The ground crew starts and stops an unmanned helicopter with three switches on its back. They must be in reach from outside, but the body cover has to come off without unplugging them. Heights are from the shelf under the cover.

- The cover's outer face lies about 130 mm up. Its opening is 98 mm long and 80 to 100 mm wide.
- Switches: a stop button (M16, 26 mm deep below its flange, head 27 mm across), a starter button (M12) and a toggle switch (M6). The stop must be easy to hit with a gloved hand.
- Someone may strike the stop with 100 N.
- The rotor's blades pass about 320 mm up and reach 1.8 m from the mast. While they turn, nobody may come near the switches, and the pilot stops the engine by radio.
- The shelf has four holes for 3.5 mm tapping screws from below, 56 mm apart lengthwise and 58 mm across, and a 30 mm hole for the leads. The middle of the four lies 9 mm from the opening's middle, toward its narrow end, and the hole for the leads 14 mm.
- Rain falls on the top. 60 a year.

If the switches sat on the cover, every service would start with unplugging them. So they get a tower of their own that stands on the shelf and shows through the opening: 88 x 72 mm and 126 high, about level with the cover's face and with at least 4 mm free all round.

It is a box with 2 mm walls and a closed top, open below for wiring and for the nuts. Printed in nylon powder it needs no tool, and no glued joint where rain could enter.

The stop button stands alone at one end, on the middle line. Starter and toggle share the other end, 48 mm away, so that a hand meant for the stop doesn't land on them.

The stop's head ends 154 mm up, so the blades pass only some 170 mm above it. All three switches are for a rotor at rest, and a bare tower wouldn't say so: whoever reaches for them under turning blades can be killed. So a yellow polyester label, 20 x 60 mm, is stuck across the top between the stop and the other two, with an adhesive for rough plastic, since printed nylon is grainy. It reads "USE ONLY WITH ROTOR AT REST". Its 4 mm letters read well from about a metre, which is already under the blades, so the label only reminds: before the tower is used, the crew must be taught the rule.

Four posts, 11 mm thick, run from the shelf right up to the top. With the walls they carry a blow on the button down to the shelf. It falls on the 2 mm top between them: taken as hinged on walls 68 mm apart, the top sees about 30 MPa from 100 N on the button's 22 mm flange, and printed nylon bears about 48. The posts' lower ends have 2.8 mm pilot holes, 14 deep, for the tapping screws.

The part in CadQuery (millimetres):

```python
"""Switch panel."""

import cadquery as cq

PILOT = 2.8
CASE_SKIN = 2
PANEL = (88, 72, 126)
PANEL_SCREWS = [(-9 + a * 28, b * 29) for a in (-1, 1) for b in (-1, 1)]
PANEL_HOLES = {"Stop button": (16, (-20, 0)), "Starter button": (12, (28, 10)), "Main switch": (6, (28, -12))}
# The warning label is stuck on the top, from x = -4 to 16 and y = -30 to 30


def open_box(size, screws, floor):
    """Walls with a boss at each screw; floor: the z range of the hollow."""
    long, wide, high = size
    hollow = (
        cq.Workplane("XY", origin=(0, 0, floor[0]))
        .rect(long - 2 * CASE_SKIN, wide - 2 * CASE_SKIN)
        .extrude(floor[1] - floor[0])
        .edges("|Z")
        .fillet(7 - CASE_SKIN)
    )
    bosses = cq.Workplane("XY").pushPoints(screws).circle(11 / 2).extrude(high)
    return (
        cq.Workplane("XY")
        .rect(long, wide)
        .extrude(high)
        .edges("|Z")
        .fillet(7)
        .cut(hollow)
        .union(bosses)
    )


def make_switch_panel():
    high = PANEL[2]
    panel = open_box(PANEL, PANEL_SCREWS, (0, high - CASE_SKIN))
    panel = panel.cut(cq.Workplane("XY").pushPoints(PANEL_SCREWS).circle(PILOT / 2).extrude(14))
    for d, spot in PANEL_HOLES.values():
        panel = panel.cut(
            cq.Workplane("XY", origin=(0, 0, high - CASE_SKIN))
            .center(*spot)
            .circle((d + 0.2) / 2)
            .extrude(CASE_SKIN)
        )
    return panel


result = make_switch_panel()
```
